Warm air from a drone's speed controller leaves through a hole in the top of each arm, and this grille covers it. Measure from the hole's centre, on the ledge that carries the grille.

The pocket is 31 x 22 mm with fully rounded ends. Its ledge is 1.5 mm wide all round, which leaves a 28 x 19 mm opening. The arm's skin lies at least 2.4 mm above the ledge, and the grille must not stand proud of it.

Keep out anything thicker than 4 mm, and leave at least 220 mm² open to the air. The only load is the propeller's wash. Four go on each aircraft, so 80,000 a year.

Nothing loads this piece, so plain ABS is enough, and at 80,000 a year a small mould is the cheapest way to make it.

It is a flat plate 1.5 mm thick, which stays at least 0.9 mm below the arm's skin. The outline is 30.8 x 21.8 mm: 0.1 mm of play all round, so it drops in and can be bonded on the ledge.

Five round-ended slots run across it, each 3.4 mm wide, under the 4 mm limit. The three middle ones are 17 mm long. The outer two are 13 mm, to stay inside the rounded ends. Together they open about 249 mm². The bars between them are 1.4 mm wide, close to the plate's thickness, so the mould fills evenly.

CAD program (build123d, mm):

```python
"""Vent."""

from build123d import *

VENT_L = 31
VENT_W = 22
VENT_T = 1.5
VENT_SLOTS = 5
VENT_PITCH = 4.8

with BuildPart() as vent:
    with BuildSketch():
        SlotOverall(VENT_L - 0.2, VENT_W - 0.2)
        for pitch, count, length in ((VENT_PITCH, VENT_SLOTS - 2, VENT_W - 5), (VENT_PITCH * (VENT_SLOTS - 1), 2, VENT_W - 9)):
            with GridLocations(pitch, 0, count, 1):
                SlotOverall(length, VENT_PITCH - 1.4, rotation=90, mode=Mode.SUBTRACT)
    extrude(amount=VENT_T)

result = vent.part
```
